- Job: sits on a hand-cranked lead screw between the end of its thread and a ball bearing. It gives the bearing a shoulder and stops the travelling nut.
- Datum: the face of the bearing's inner ring. The thread ends 7 mm from it.
- Screw: 12 mm journal; thread 18 mm outside, 13.5 mm at the root.
- Bearing: the inner ring is 18.4 mm outside. The outer ring starts just beyond and stands still. A lock nut behind the inner ring clamps it and this part against the thread's end.
- A fixed housing with a 28 mm opening surrounds the first 2 mm. Its screw heads reach 6 mm from the datum, and the nut must not touch them.
- Nut: flat bronze face, from 18 mm diameter outwards.
- Load: up to 785 N when the nut is cranked against it.
- One a year.

This ring works in compression between nut and bearing, so its two end faces matter most. It is turned from stainless 303. Nose and bore are finished in one chucking, which keeps the bearing's shoulder square to the journal.

- Length 7 mm fills the gap, so the nut stops 1 mm before the housing's screw heads.
- The nose is 17 mm across and 1 mm high. It bears on the inner ring alone and keeps the rest of the collar off the fixed outer ring.
- The outside is 22 mm. That gives the nut a ring from 18 to 22 mm, or 126 mm², and 785 N makes 6 MPa there. It also leaves 3 mm all round in the housing's opening.
- The 12 mm bore has a small lead-in at the thread's end.

The part in CadQuery (millimetres):

```python
"""Thrust collar. Gives the thrust bearing a full shoulder at the far end of the thread, and stops the nut there."""

import cadquery as cq

LEAD_IN = 0.5
BLOCK_IN = 202
BIG_BEARING = (12, 32, 10)  # the bearing's bore and outside, and the depth of its seat in the housing
JOURNAL_D = BIG_BEARING[0]
FAR_RECESS = 2  # the far housing lies deeper, so that its screw heads stand behind the thrust collar's face
FAR_SEAT = BLOCK_IN + FAR_RECESS
THRUST_Y = FAR_SEAT - BIG_BEARING[2]
Y_STOP = 187  # here the nut meets the collar; inner ring and lock nut return the crank's thrust to the screw, so that the bearing's balls carry none of it
COLLAR_NOSE = (17, 1)  # bears on the inner ring alone
THRUST_COLLAR_D, THRUST_COLLAR_L = 22, THRUST_Y - Y_STOP


def seat(body, d, rim=LEAD_IN):
    """An H7 bore with its lead-in."""
    bored = body.faces(">Z").workplane(origin=(0, 0, 0)).hole(d)
    return bored.faces(">Z").edges(cq.selectors.RadiusNthSelector(0)).chamfer(rim)


def collar_outline(d, length):
    """From the nose that bears on an inner ring, at z = 0, to the face that stops the nut."""
    nose, high = COLLAR_NOSE
    return [(nose / 2, 0), (nose / 2, high), (d / 2 - LEAD_IN, high), (d / 2, high + LEAD_IN), (d / 2, length)]


collar = (
    cq.Workplane("XZ")
    .polyline([(0, 0), *collar_outline(THRUST_COLLAR_D, THRUST_COLLAR_L), (0, THRUST_COLLAR_L)])
    .close()
    .revolve(360, (0, 0, 0), (0, 1, 0))
)
result = seat(collar, JOURNAL_D, 0.3)
```
